Between a drum pump's outlet and its swivelling spout sits an elbow. Datum: the outlet's axis and end face, the axis upright.

- Outlet: Rp3/4, 16 mm deep. The elbow must stop tight at any heading.
- Spout: a 25.4 mm pipe, pushed in until its end bears. A 2 mm O-ring lies in a 22.4 mm groove, 4 to 6.65 mm from that end. A collar starts 26.5 mm from the end.
- A union nut, M33 × 2 with 11 mm of thread, pulls the collar toward the elbow.
- The spout's hose leg, 13.3 mm in radius, is centred 75 mm from the pipe's end and swings a full turn. It must clear the pump's flanges, which reach 90.5 mm sideways from the datum axis.
- 0.5 bar; acids and alkalis to 50 °C.
- Mould cores move only square to each other; threads are cut.
- 5,000 a year.

A taper thread wedges without a shoulder, so the leg that enters the pump is cut R3/4 and can be stopped at any heading. The elbow is PP, moulded on two cores that meet at the mitre, which makes the bend square. Its pipe is 25.4 mm outside with a 17.5 mm bore at the bend, nearly 4 mm of wall.

The other leg ends in a socket, 25.6 mm wide and 26 mm deep. The spout bears on its floor, and the collar stays 0.5 mm clear of its mouth. The O-ring has 1.6 mm of room for its 2 mm cord, a squeeze of a fifth, and a 2 mm lead-in protects it. The socket is bored after moulding. Outside it carries 13 mm of M33 × 2 thread.

The socket's mouth is 74 mm from the upright axis. The hose leg then swings at 48 + 75 = 123 mm and clears the flanges by 123 − 13.3 − 90.5 = 19 mm.

CAD program (FreeCAD, mm):

```python
"""Outlet elbow. The union's socket lies along x, the leg that screws into the outlet along y.

The origin is where the two axes cross, 80 mm above the outlet's end face, and y points down.
PORT_END and RISER_Y are the heights of that face and of the origin above the pump's middle.
"""

from math import radians, sqrt, tan
import FreeCAD as App
import Part
from FreeCAD import Vector

DRAFT = 0.6
SLOPE = tan(radians(DRAFT))
PLAY = 0.2  # clearance between the spout and its bored socket, on the diameter
PIPE_THREAD = (26.44, 1.814, 24)  # R3/4 in Rp3/4 (ISO 7-1), 14 threads an inch
UNION_THREAD = (33, 2, 31)  # M33 x 2
TAPER = 1 / 16
THREAD_LEAD = 1.3  # the chamfer that starts a male thread
PORT_END = 85
SPOUT_D, SPOUT_BORE = 25.4, 17.5
RISER_Y = 165
RISER_GAUGE, RISER_IN, RISER_THREAD_L = 9.5, 13, 14.5  # R3/4 is tight from its gauge length on, so the elbow is stopped at any heading
RISER_L = RISER_Y - PORT_END + RISER_IN
SLEEVE_D, SLEEVE_FROM, SLEEVE_TO = UNION_THREAD[0], 45, 74
SLEEVE_BORE = SPOUT_D + PLAY
SLEEVE_DEPTH = 26
SLEEVE_LEAD = 2


def taper_end(thread, gauge, length):
    """(radius, distance from the end) along a taper thread. From its gauge length on, the crests stay at the nominal size."""
    r, lead = thread[0] / 2, (thread[0] - (gauge - THREAD_LEAD) * TAPER) / 2
    return [(lead - THREAD_LEAD, 0), (lead, THREAD_LEAD), (r, gauge), (r, length)]


MITRE = Vector(1, -1, 0)  # normal of the mitre plane, which passes through the origin


def leg(length, *wall):
    """Half an elbow along x, up to the mitre. wall: (radius, x) out along the pipe and back to where its plain bore ends, at length."""
    outer, inner = SPOUT_D / 2, SPOUT_BORE / 2
    outer_arc = Part.Arc(Vector(-outer, 0, 0), Vector(-outer / sqrt(2), outer / sqrt(2), 0), Vector(0, outer, 0))
    inner_arc = Part.Arc(Vector(0, inner, 0), Vector(-inner / sqrt(2), inner / sqrt(2), 0), Vector(-inner, 0, 0))
    points = [(0, outer)] + [(x, r) for r, x in wall] + [(length, inner + length * SLOPE), (0, inner)]
    walls = Part.makePolygon([Vector(x, y, 0) for x, y in points])
    axis = Part.LineSegment(Vector(-inner, 0, 0), Vector(-outer, 0, 0))
    profile = Part.Wire([outer_arc.toShape()] + walls.Edges + [inner_arc.toShape(), axis.toShape()])
    pipe = Part.Face(profile).revolve(Vector(0, 0, 0), Vector(1, 0, 0), 360)

    corners = [Vector(-200, -200, -200), Vector(200, -200, -200), Vector(200, 200, -200)]
    side = Part.Face(Part.makePolygon(corners + corners[:1])).extrude(Vector(0, 0, 400))
    return pipe.common(side)


r, bore, floor = SPOUT_D / 2, SLEEVE_BORE / 2, SLEEVE_TO - SLEEVE_DEPTH
socket = leg(floor, (r, SLEEVE_FROM - 1.5), (SLEEVE_D / 2, SLEEVE_FROM), (SLEEVE_D / 2, SLEEVE_TO - 1), (SLEEVE_D / 2 - 1, SLEEVE_TO),
             (bore + SLEEVE_LEAD / 3, SLEEVE_TO), (bore, SLEEVE_TO - SLEEVE_LEAD), (bore, floor))
riser = leg(RISER_L, (r, RISER_L - RISER_THREAD_L - 2), *[(radius, RISER_L - z) for radius, z in taper_end(PIPE_THREAD, RISER_GAUGE, RISER_THREAD_L)[::-1]])

result = socket.fuse(riser.mirror(Vector(0, 0, 0), MITRE))
Part.show(result)
```
